A lunar rover's aluminium lid is its radiator and runs at another temperature than the nylon body below it. This part lies between the two, all round.

Requirements, from the lid's centre:
- Slow the heat that passes between lid and body.
- Lid: 164 x 239 mm, corners 6 mm, 1 mm thick.
- Body opening: 147 x 221 mm, corners 6 mm; it must stay clear.
- Sixteen M2 x 6 screws pass through into 4 mm long inserts in the body, at x ±77.5 with y ±27.5 and ±82.5, and at y ±115 with x ±19.5 and ±58.5.
- The body grows or shrinks against the lid over 60 K, by about 77 millionths per kelvin, and its hole pattern may be 0.3 % out.
- Vacuum; three a year.

A flat frame that must insulate and bear screw pressure suits phenolic laminate, which conducts heat several hundred times worse than aluminium. The laser cuts it from sheet with no tool to pay for.

Outside it follows the lid and inside the body's opening, which leaves a band 8.5 to 9 mm wide. At 1.5 mm thick it still leaves the M2 x 6 screws 3.5 mm in their inserts, under a 1 mm lid.

The screw holes are slots, 2.4 mm wide, that point at the middle. Temperature takes 60 x 0.000077 = 0.0046 mm for each millimetre from the centre and the print 0.003, so I allow 0.008 either way. That makes the slots 1.3 to 2.1 mm long between their end centres. Because they are radial, the frame stays centred while the body moves.

CAD program (build123d, mm):

```python
"""Rim. Dark laminate frame that insulates the radiator from the shell."""

import math
from build123d import *

MOUTH_W, MOUTH_L, MOUTH_R = 147, 221, 6
CLEAR = {1.6: 1.8, 2: 2.2, 2.5: 2.7, 3: 3.4, 4: 4.3, 5: 5.5}
LID_W = 164
LID_L = 239
LID_R = 6
RIM_T = 1.5
SCREW_INSET, SIDE_PITCH, END_PITCH = 4.5, 55, 39
LID_SCREWS = [(s * (LID_W / 2 - SCREW_INSET), (k - 1.5) * SIDE_PITCH) for s in (-1, 1) for k in range(4)]
LID_SCREWS += [((k - 1.5) * END_PITCH, s * (LID_L / 2 - SCREW_INSET)) for s in (-1, 1) for k in range(4)]
LID_SLIDE = 0.008  # either way, for each mm from the middle: 60 K of nylon against aluminium, and the print's 0.3 %


def lid_outline():
    """Its slots point at the middle, so that the lid stays centred while the shell grows and shrinks."""
    with BuildSketch() as outline:
        RectangleRounded(LID_W, LID_L, LID_R)
        for x, y in LID_SCREWS:
            with Locations((x, y)):
                SlotCenterToCenter(round(2 * LID_SLIDE * math.hypot(x, y), 1), CLEAR[2] + 0.2, math.degrees(math.atan2(y, x)), mode=Mode.SUBTRACT)
    return outline.sketch


with BuildPart() as rim:
    with BuildSketch():
        add(lid_outline())
        RectangleRounded(MOUTH_W, MOUTH_L, MOUTH_R, mode=Mode.SUBTRACT)
    extrude(amount=RIM_T)

result = rim.part
```
